- The rear cover of a warehouse robot rests on four of these and is screwed down to them.
- Datum: the underside of the steel floor plate, which is 6 mm thick and can be cut to suit.
- The cover's underside is 235 mm above the datum. One M6 screw comes down through it and reaches 7.4 mm below that face.
- A frame plate stands 25 mm from the axis of two of the posts.
- Someone leaning on the cover can push 200 N sideways at the top of one post.
- The cover comes off for service, so the thread is used repeatedly.
- Quantity: 800 a year.

The post is a cantilever that ends in a thread, so solid round bar does both jobs without an insert. It is S235, sawn to 235 mm and tapped. Its foot passes through the floor plate and ends flush with the underside, where it can be welded.

The free length above the plate is 229 mm, so 200 N gives 45.8 N m. In 16 mm bar that is 45,800 / 402 mm³ = 114 MPa. A 12 mm bar would reach 270 MPa, above the steel's 235 MPa yield.

The M6 thread is 12 mm deep in a hole drilled to 15 mm, so the screw's 7.4 mm never bottoms.

CAD program (FreeCAD, mm):

```python
"""Hood post, under the rear cover. z = 0 is the ground; the brief's datum, the floor plate's underside, lies at z = 42."""

import math
import FreeCAD as App
import Part
from FreeCAD import Vector

PITCHES = {3: 0.5, 4: 0.7, 5: 0.8, 6: 1, 8: 1.25, 10: 1.5, 12: 1.75}  # ISO 261 coarse threads
TAP_DRILLS = {3: 2.5, 4: 3.3, 5: 4.2, 6: 5, 8: 6.8, 10: 8.5, 12: 10.2}
COVER_WALL = 3
HOOD_Z = 280
FLOOR_Z0 = 42
POST_D = 16


def rod(d, z0, z1):
    return Part.makeCylinder(d / 2, z1 - z0, Vector(0, 0, z0))


def drilled(shape, z, d, depth):
    """Blind holes that end in the drill's point."""
    point = d / 2 / math.tan(math.radians(59))
    tip = Part.makeCone(0, d / 2, point, Vector(0, 0, z - depth - point))
    return shape.cut(rod(d, z - depth, z)).cut(tip)


def tapped(shape, z, d, depth):
    shape = drilled(shape, z, TAP_DRILLS[d], depth + math.ceil(3 * PITCHES[d]))
    return shape.cut(rod(d, z - depth, z))


top = HOOD_Z

bar = rod(POST_D, FLOOR_Z0, top - COVER_WALL)
bar = tapped(bar, top - COVER_WALL, 6, 12)

result = bar
Part.show(result)
```
